Please design the bush that fixes where an EDM drill makes its hole. A brass or copper tube, 2.5 mm at most, turns in it at up to 1,000 rpm, live at about 100 V and wet with deionised water and fine sludge.

The bush sits in the nose of a stainless steel body. Taking the nose face as zero and up as positive, the seat is Ø5 ±0.0025 and runs from 0 to 4.1, where a ledge closes it down to a Ø3.3 passage. The tube's tip comes down that passage anywhere within its width and must find its way in. Nothing supports the bush from below, yet it must hold against 50 N downward. The steel rim should take any knock on the nose face.

A bowed tube presses sideways with 5 N. Keep a full-size tube's centre within 0.025 mm of the seat's axis. The body may be heated to 200 °C. Our shop cannot hone under 3 mm. Quantity: 5,000 a year.

A live, turning tube calls for a hard insulator. I use zirconia, pressed and fired, then finished with diamond tools.

With no support below, the seat has to grip. The outside is ground to Ø5.01 ±0.002, at least 0.0055 mm tight, and goes into the warmed body. Tapered edges lead it in. At a friction of 0.1, 50 N needs only about 9 N/mm² of pressure over the 57 mm² in contact.

The length is 4 mm, which leaves the face 0.1 mm inside the steel rim. The funnel's Ø3.5 mouth is wider than the passage, so the tip meets no step. At 60° included it is short, and leaves a flat ring for the ledge and a land 2.9 mm long.

The bore is lapped with diamond paste to 2.525 H6, since the grip will close it slightly. Half the largest play, 0.0155 mm, plus 0.003 mm of bore offset keeps the tube within 0.019 mm of the seat's axis.

CAD program (FreeCAD, mm):

```python
"""Ceramic insert. The bush in the nose, which sets the place of the hole.

Z = 0 is the bush's lower face, 0.1 mm above the nose face; the funnel faces up.
"""

from math import radians, sin, tan

import FreeCAD as App
import Part
from FreeCAD import Vector

ELECTRODE_D = 2.5
LOWER_L = 4
BORE_D = ELECTRODE_D + 0.025  # the seat's grip closes it to 0.02 of running play
LOWER_FUNNEL_D, LOWER_FUNNEL_ANGLE = 3.5, 30  # leaves a broad face to meet the ledge
LIP_R = 0.1
BLEND_R = 0.5  # funnel into land
CHAMFER = 0.1
INTERFERENCE = 0.01  # on the diameter; seat and insert are both ground
RAMP_ANGLE = 30
SEAT_D = 5
INSERT_D = SEAT_D + INTERFERENCE


def cone_length(large_d, small_d, angle=RAMP_ANGLE):
    return (large_d - small_d) / 2 / tan(radians(angle))


def place(d, z):
    """The point of the half section at the given diameter and height."""
    return Vector(d / 2, 0, z)


def rounded(before, corner, after, radius):
    """The start, middle and end of the arc that rounds a corner."""
    a = (before - corner).normalize()
    b = (after - corner).normalize()
    half = a.getAngle(b) / 2
    setback = radius / tan(half)
    middle = (a + b).normalize() * (radius / sin(half) - radius)
    return corner + a * setback, corner + middle, corner + b * setback


length = LOWER_L
funnel_d = LOWER_FUNNEL_D
funnel_angle = LOWER_FUNNEL_ANGLE

land_top = length - cone_length(funnel_d, BORE_D, funnel_angle)
end_d = INSERT_D - 2 * CHAMFER
taper_l = cone_length(INSERT_D, end_d)

blend = rounded(place(funnel_d, length), place(BORE_D, land_top), place(BORE_D, 0), BLEND_R)
lip = rounded(place(end_d, length), place(funnel_d, length), place(BORE_D, land_top), LIP_R)

outline = Part.makePolygon([
    blend[2], place(BORE_D, CHAMFER), place(BORE_D + 2 * CHAMFER, 0),
    place(end_d, 0), place(INSERT_D, taper_l),
    place(INSERT_D, length - taper_l), place(end_d, length), lip[0]])
section = Part.Wire(outline.Edges + [
    Part.Arc(*lip).toShape(),
    Part.LineSegment(lip[2], blend[0]).toShape(),
    Part.Arc(*blend).toShape()])

result = Part.Face(section).revolve(Vector(0, 0, 0), Vector(0, 0, 1), 360)
Part.show(result)
```
